Two driven wheels of a heavy carrier share one swinging beam, so that both stay loaded on an uneven floor. Design the beam. Datum: its pivot axis, which is level with both axles; x along the vehicle.

- Pivot pin: 30 mm spigot, with a 78 mm collar clamped against the inner face.
- Drives at x +150 and −150: a gearbox with a 70 mm pilot and 102 mm flange on the inner face, a bearing housing 102 mm across on the outer face. Four M8 screws on an 86 mm circle join them through the beam, the first at 0° for +150 and at 45° for −150.
- Each wheel carries up to 4 kN, acting up to 116 mm outboard of the outer face, with 0.7 kN sideways, 127 mm below the axle.
- Swing: about ±3°, ended by two rubber buffers, 20 mm across and 25 mm high with M6 studs 12 mm long, against a steel strip 137 mm above the pivot.
- 120 a year, indoors.

What loads this beam is twist, because the wheels stand well outboard of it. With a 20 mm plate, 4 kN at 126 mm from its middle plane and 0.7 kN at 127 mm make 593 N m. Midway between pivot and drive the plate is 166 mm high, so the shear stress is 3 × 593,000 / (166 × 20²) = 27 MPa. Plain S355 is ample, and a flat plate needs no welding.

It is laser-cut. The pivot bore and both 70 mm drive seats are then bored in one set-up, which keeps the axles parallel and 300 mm apart. The ends have a 58 mm radius, 7 mm more than the drive flanges.

The top edge lies 108 mm above the pivot. With 25 mm buffers, 4 mm remains to the strip, and at 70 mm from the pivot that gap closes at about 3°. The buffers screw into M6 threads 14 mm deep in the edge.

The model, in CadQuery:

```python
"""Rocker. The straight drive sits at +x, the right-angle drive at -x."""

import math
import cadquery as cq

PAIR_PITCH = 300
ROCKER_T = 20
ROCKER_END_R = 58
ROCKER_TOP = 108
ROCKER_TOP_X = 88
BUFFER_X = 70
BUFFER_TAP = 14
ROCKER_SPIGOT_D = 30
HOUSING_PCD = 86
REDUCER_D = 70
G_QUARTER, G_QUARTER_PITCH = 13.16, 1.337  # ISO 228 G1/4
CLEARANCE = {3: 3.4, 4: 4.5, 5: 5.5, 6: 6.6, 8: 9, 12: 13.5, 16: 17.5}
ENDS = (-1, 1)


def tangent_outline(*circles):
    """The outline of tangents and arcs round circles (x, y, radius), anticlockwise; a negative radius is a hollow."""
    pairs = list(zip(circles, circles[1:] + circles[:1]))
    normals = [math.atan2(b[1] - a[1], b[0] - a[0]) - math.acos((a[2] - b[2]) / math.dist(a[:2], b[:2])) for a, b in pairs]

    def on(circle, angle):
        return circle[0] + circle[2] * math.cos(angle), circle[1] + circle[2] * math.sin(angle)

    outline = cq.Workplane("XY").moveTo(*on(circles[0], normals[-1]))
    for k, (a, b) in enumerate(pairs):
        sweep_angle = (normals[k] - normals[k - 1]) % math.copysign(math.tau, a[2])
        outline = outline.threePointArc(on(a, normals[k] - sweep_angle / 2), on(a, normals[k])).lineTo(*on(b, normals[k]))
    return outline.close()


PITCH = {3: 0.5, 4: 0.7, 5: 0.8, 6: 1, 8: 1.25, 10: 1.5, 12: 1.75, 16: 2, 20: 2.5, 22: 1.5, 24: 2, G_QUARTER: G_QUARTER_PITCH}


def tap_drill(d, depth):
    """Diameter and full depth of the drilled hole under a blind thread."""
    return round(d - PITCH[d] + 0.01, 1), depth + 2 * PITCH[d]


def tapped_hole(d, depth, origin, point=140):
    """A blind thread and its drilled hole with its point, from the origin down along -y."""
    drill_d, drill_depth = tap_drill(d, depth)
    tip = drill_depth + drill_d / 2 / math.tan(math.radians(point / 2))
    return (
        cq.Workplane("XY", origin=origin)
        .polyline([(0, 0), (d / 2, 0), (d / 2, -depth), (drill_d / 2, -depth), (drill_d / 2, -drill_depth), (0, -tip)])
        .close()
        .revolve(360, (0, 0), (0, 1))
    )


half = PAIR_PITCH / 2
rocker = (
    tangent_outline((-half, 0, ROCKER_END_R), (half, 0, ROCKER_END_R), (ROCKER_TOP_X, ROCKER_TOP - 15, 15), (-ROCKER_TOP_X, ROCKER_TOP - 15, 15))
    .extrude(ROCKER_T)
    .faces(">Z")
    .workplane(origin=(0, 0, ROCKER_T))
    .hole(ROCKER_SPIGOT_D)
)
for x, start in ((half, 0), (-half, 45)):
    reducer = cq.Workplane("XY", origin=(x, 0, 0)).circle(REDUCER_D / 2).extrude(ROCKER_T)
    screws = (
        cq.Workplane("XY", origin=(x, 0, 0))
        .polarArray(HOUSING_PCD / 2, start, 360, 4)
        .circle(CLEARANCE[8] / 2)
        .extrude(ROCKER_T)
    )
    rocker = rocker.cut(reducer).cut(screws)
for end in ENDS:
    rocker = rocker.cut(tapped_hole(6, BUFFER_TAP, (end * BUFFER_X, ROCKER_TOP, ROCKER_T / 2)))

result = rocker
```
